A hand control, 152 × 40 × 14 mm with 14 mm corner radii at its round end, needs its front cover. Measured from the square end and the back, a separate nose fills the first 38 mm and a frame carries the cover at 9 mm up, with a 1 mm lip 1.65 mm inside the outline. Rubber keys, 30 × 9 mm with round ends, come through at 48, 61, 74 and 87 mm; their 1 mm mat reaches up to 12.5 mm. The board's top is at 8.2 mm. Thread-forming 2 mm screws arrive from behind, their tips at 12.2 mm, at 41 and 97 mm, 13 mm to each side, and at 145 mm on the centreline, beyond the board, where the back itself reaches up to 7.2 mm. A coin cell is pushed up against the board at 119 mm. Users may drop it; 3,000 a year.

Moulded ABS gives a clean visible surface and bosses that hold thread-forming screws. The cover is a shell of 1.5 mm with drafted sides, rounded at the top edge, and starts 0.15 mm clear of the nose.

Its underside is at 12.5 mm, so it lies directly on the key mat and traps it without extra parts. Each key has 0.2 mm round it: enough to move freely, little enough to keep crumbs out. Strips of 3.6 mm remain between the openings.

Four 4.4 mm bosses reach down to the board's top and clamp it; the screws bite 4 mm into them. The fifth, past the board's end, goes 1 mm lower to meet the back directly. The pilots stop short of the outer surface, so no screw shows. Behind the cell a thin rib, 20 mm long, bears on the board, which would otherwise bow each time a cell is pressed in.

CAD program (CadQuery, mm):

```python
"""Remote face."""

import cadquery as cq

REMOTE_L, REMOTE_W, REMOTE_H = 152, 40, 14
REMOTE_NOSE, REMOTE_NOSE_R, REMOTE_TAIL_R = 38, 6, 14
BAND_TOP = 9
REMOTE_WALL = 1.5
REMOTE_EDGE_R = 3.5
KEY_X, KEY_PITCH, KEY_L, KEY_W, KEY_GAP = 48, 13, 30, 9, 0.2
KEYS = [KEY_X + k * KEY_PITCH for k in range(4)]
FACE_SCREWS = ((41, -13), (41, 13), (97, -13), (97, 13))
TAIL_SCREW = (145, 0)
REMOTE_BOARD = (122, 33, 1)
REMOTE_BOARD_Z = 7.2
CELL_X = 119

REMOTE_DRAFT = 1.5
BOSS_D = 4.4
PILOT_D = 1.6


def remote_outline(inset=0):
    return (
        cq.Sketch()
        .push([(REMOTE_L / 2, 0)])
        .rect(REMOTE_L - 2 * inset, REMOTE_W - 2 * inset)
        .reset()
        .vertices("<X")
        .fillet(REMOTE_NOSE_R - inset)
        .reset()
        .vertices(">X")
        .fillet(REMOTE_TAIL_R - inset)
        .reset()
    )


def remote_shell(rim, crown, wall=0):
    """The case from a rim to its face; with wall, the room inside."""
    return (
        cq.Workplane("XY", origin=(0, 0, rim))
        .placeSketch(remote_outline(wall))
        .extrude(crown - rim - wall, taper=REMOTE_DRAFT)
        .faces(">Z")
        .edges()
        .fillet(max(REMOTE_EDGE_R - wall, 1.5))
    )


def screw_boss(at, low):
    """A boss that hangs from the face's wall, and its pilot for a thread-forming screw."""
    top = REMOTE_H - REMOTE_WALL + 0.3
    plane = cq.Workplane("XY", origin=(*at, low))
    boss = plane.circle(BOSS_D / 2).extrude(top - low, taper=-1)
    pilot = plane.circle(PILOT_D / 2 + 0.03).extrude(top - low, taper=0.7)
    return boss, pilot


BOARD_TOP = REMOTE_BOARD_Z + REMOTE_BOARD[2]

face = (
    remote_shell(BAND_TOP, REMOTE_H)
    .cut(remote_shell(BAND_TOP, REMOTE_H, REMOTE_WALL))
    .cut(cq.Workplane("XY").box(2 * (REMOTE_NOSE + 0.15), 2 * REMOTE_W, 3 * REMOTE_H))
)

for boss, pilot in (*[screw_boss(at, BOARD_TOP) for at in FACE_SCREWS], screw_boss(TAIL_SCREW, REMOTE_BOARD_Z)):
    face = face.union(boss).cut(pilot)

# backs the board where the cell is pressed in
rib = (
    cq.Workplane("XY", origin=(CELL_X, 0, BOARD_TOP))
    .slot2D(20, 1, 90)
    .extrude(REMOTE_H - REMOTE_WALL - BOARD_TOP, taper=-1)
)
face = face.union(rib)

keys = (
    cq.Workplane("XY", origin=(0, 0, REMOTE_H))
    .pushPoints([(x, 0) for x in KEYS])
    .slot2D(KEY_L + 2 * KEY_GAP, KEY_W + 2 * KEY_GAP, 90)
    .extrude(-REMOTE_WALL)
)

result = face.cut(keys)
```
